This shaft links the two spur stages in each main axis of a welding robot; with three axes we need 3,000 a year.

Measure from the face where the inner bearing's ring ends. The output wheel lies from 2 to 30 mm. It has 123 teeth of module 2, profile shift -0.4, and its axis is 135 mm away. The input wheel's hub lies from 32 to 53 mm, with a 20 mm bore and a 6 x 6 x 20 key. The outer bearing starts at 53. Both bearings are taper rollers, 17 x 40 x 13.25.

The shaft turns at about 205 rpm, both ways, in oil or grease. A brake stop puts 85 N m through it. The input wheel must not creep, and play matters: the flanks will be ground outside.

A centre distance of 135 mm at module 2 leaves 12 teeth for the pinion. So few would be undercut, so I shift the profile by +0.4, which also matches the wheel. At a brake stop the teeth carry 85 / 0.012 = 7.1 kN. That calls for a hard skin on a tough core: 16MnCr5, turned, hobbed, case hardened and ground.

Pinion and shaft are one piece, because a separate pinion with a root of 20.6 mm would have no room for a useful bore. The teeth are 32 mm long and overlap the wheel by 2 at each end. The neighbouring seats, 17 and 20 mm, lie below the root, so hob and grinding wheel run out freely.

The input wheel's seat is ground 0.04 over its bore. The wheel goes on warm and grips by friction, and the 3.5 mm deep keyseat only backs that up. Both journals are 0.015 over 17 for a press fit.

The model, in CadQuery:

```python
"""Pinion shaft, along z. The face that the brief measures from lies at z = 94."""

import math
import cadquery as cq

LEAD = 0.5
TIGHT = 0.015
BACKLASH = 0.01


def polar(r, angle):
    return r * math.cos(math.radians(angle)), r * math.sin(math.radians(angle))


MODULE, TEETH, SHIFT = 2, 12, 0.4
START, PINION_START, PINION_END = 82, 94, 126
HUB_END = 147
END = 159
SHRINK_FIT = 0.04  # the input wheel goes on warm, and grips with 170 N m at least against 85 at a brake stop; its key only backs that up
SEAT_R = (17 + TIGHT) / 2
PINION_R = 29.6 / 2
HUB_R = (20 + SHRINK_FIT) / 2
MAIN_KEY = (6, 20)
MAIN_KEY_AT = 136.5
MAIN_KEY_FLOOR = 6.5


def tooth(module, teeth, shift=0.0):
    """One flank from root to tip, as (radius, degrees from the tooth's middle): 20 degree involute, with half of the backlash."""
    angle, pitch = math.radians(20), module * teeth / 2
    base, root, tip = pitch * math.cos(angle), pitch + (shift - 1.25) * module, pitch + (shift + 1) * module
    half = (math.pi / 2 + 2 * shift * math.tan(angle) - BACKLASH / 2 / module) / teeth + math.tan(angle) - angle
    radii = [base + share * (tip - base) for share in (0, 0.1, 0.3, 0.65, 1)]
    flank = [(r, math.degrees(half - math.tan(math.acos(base / r)) + math.acos(base / r))) for r in radii]
    return [(root, flank[0][1])] + flank


def tooth_gaps():
    """All that the hob takes from the blank; a tooth points along x."""
    flank, step = tooth(MODULE, TEETH, SHIFT), 360 / TEETH
    flank[-1] = flank[-1][0] + 0.02, flank[-1][1]
    gaps = cq.Workplane("XY", origin=(0, 0, PINION_START)).circle(flank[-1][0] + 2)
    for k in range(TEETH):
        up, down = ([polar(r, k * step + way * a) for r, a in flank] for way in (-1, 1))
        gaps = gaps.lineTo(*up[0]) if k else gaps.moveTo(*up[0])
        gaps = (
            gaps.lineTo(*up[1])  # a straight piece under the base circle
            .threePointArc(up[2], up[3])
            .threePointArc(up[4], up[5])
            .lineTo(*down[5])
            .threePointArc(down[4], down[3])
            .threePointArc(down[2], down[1])
            .lineTo(*down[0])
        )
    return gaps.close().extrude(PINION_END - PINION_START)


# (radius, height) along the outside, with every outer corner chamfered
blank = (
    cq.Workplane("XZ")
    .polyline([
        (0, START),
        (SEAT_R - LEAD, START),
        (SEAT_R, START + LEAD),
        (SEAT_R, PINION_START),
        (PINION_R - LEAD, PINION_START),
        (PINION_R, PINION_START + LEAD),
        (PINION_R, PINION_END - LEAD),
        (PINION_R - LEAD, PINION_END),
        (HUB_R, PINION_END),
        (HUB_R, HUB_END - LEAD),
        (HUB_R - LEAD, HUB_END),
        (SEAT_R, HUB_END),
        (SEAT_R, END - LEAD),
        (SEAT_R - LEAD, END),
        (0, END),
    ])
    .close()
    .revolve(360, (0, 0, 0), (0, 1, 0))
)

width, length = MAIN_KEY
keyseat = (
    cq.Workplane(cq.Plane((MAIN_KEY_FLOOR, 0, MAIN_KEY_AT), (0, 0, 1), (1, 0, 0)))
    .slot2D(length, width)
    .extrude(width + 0.5)
)

result = blank.cut(keyseat).cut(tooth_gaps())
```
